Two of these blocks grip each wheel axle of a small robot, one from below and one from above, and hold it to a steel arm. Datum: the axle's centre, midway along its flats. The axle is 20 mm in diameter with two level flats, 17 across and 37 long. The arm's floor lies 29 below, with M6 threads at ±11 along the axle and ±19 across it, and two 4.1 holes at 0 and ±19 that set the wheel's direction.

Room: a brake begins 23 outboard, a spring seat 39 ahead, and a 3 mm cable runs along the axle, 6 ahead of its middle, with its underside 30.5 above. The wheel's centre is 71 outboard and pushes up with 300 N at worst; the motor's peak torque is 7 N m. The joint must come apart for a new motor. With two axles a robot and 150 robots, we need 600 blocks a year.

One shape serves as lower and upper half, so all 600 blocks are alike: sawn from aluminium flat bar, channel milled, bolt holes drilled. Each is 36 x 56 x 28 mm, the 36 staying within the axle's flats.

The channel is 20.2 wide and 7.5 deep. Two of them make 15 mm against flats of 17, so a 2 mm gap stays open and the bolts always pull on the axle, never block on block. The flats take the motor's torque by shape.

Four 6.6 holes pass long M6 bolts through both halves. The wheel lifts the outer row of bolts and tips the clamp about the inner row, 82 mm from the wheel's centre: 300 N x 82 mm over a bolt spacing of 22 mm gives about 1120 N, shared by the two bolts of the outer row, far below an M6's preload. Two holes for 4 mm dowels, a press fit and 12 deep, locate the lower block on the arm. The channel's mouth is chamfered 0.5 so that the axle drops in.

The part in FreeCAD (millimetres):

```python
"""Axle clamp. One of two like halves; the origin lies on its sole, under the axle, which runs along x."""

import FreeCAD as App
import Part
from FreeCAD import Vector

CLEAR = {3: 3.4, 4: 4.5, 5: 5.5, 6: 6.6, 8: 9}  # clearance holes
PIN_PRESS = 0.02
AXLE_D = 20
AXLE_FLATS = 17
AXLE_PLAY = 0.2
CLAMP, CLAMP_GAP = (36, 56, 28), 2  # each half bears on one of the axle's flats, and the gap between them stays open
CLAMP_SCREWS, CLAMP_DOWELS = [(x, y) for x in (-11, 11) for y in (-19, 19)], [(0, y) for y in (-19, 19)]
DOWEL_D = 4
DOWEL_DEPTH = 12
UP, DOWN = Vector(0, 0, 1), Vector(0, 0, -1)


def holes(piece, z, normal, points, d, depth):
    """Holes in the piece in hand, from a plane against its normal."""
    return piece.cut([Part.makeCylinder(d / 2, depth, Vector(x, y, z), -normal) for x, y in points])


(length, width, height), depth = CLAMP, (AXLE_FLATS - CLAMP_GAP) / 2
clamp = Part.makeBox(length, width, height, Vector(-length / 2, -width / 2, 0))
slot = AXLE_D + AXLE_PLAY
clamp = clamp.cut(Part.makeBox(length, slot, depth, Vector(-length / 2, -slot / 2, height - depth)))
edges = [
    e for e in clamp.Edges
    if e.BoundBox.XLength > length / 2
    and e.CenterOfMass.z > height - 0.01
    and abs(e.CenterOfMass.y) < AXLE_D
]
clamp = clamp.makeChamfer(0.5, edges)
clamp = holes(clamp, height, UP, CLAMP_SCREWS, CLEAR[6], height)
clamp = holes(clamp, 0, DOWN, CLAMP_DOWELS, DOWEL_D - PIN_PRESS, DOWEL_DEPTH)

result = clamp
Part.show(result)
```
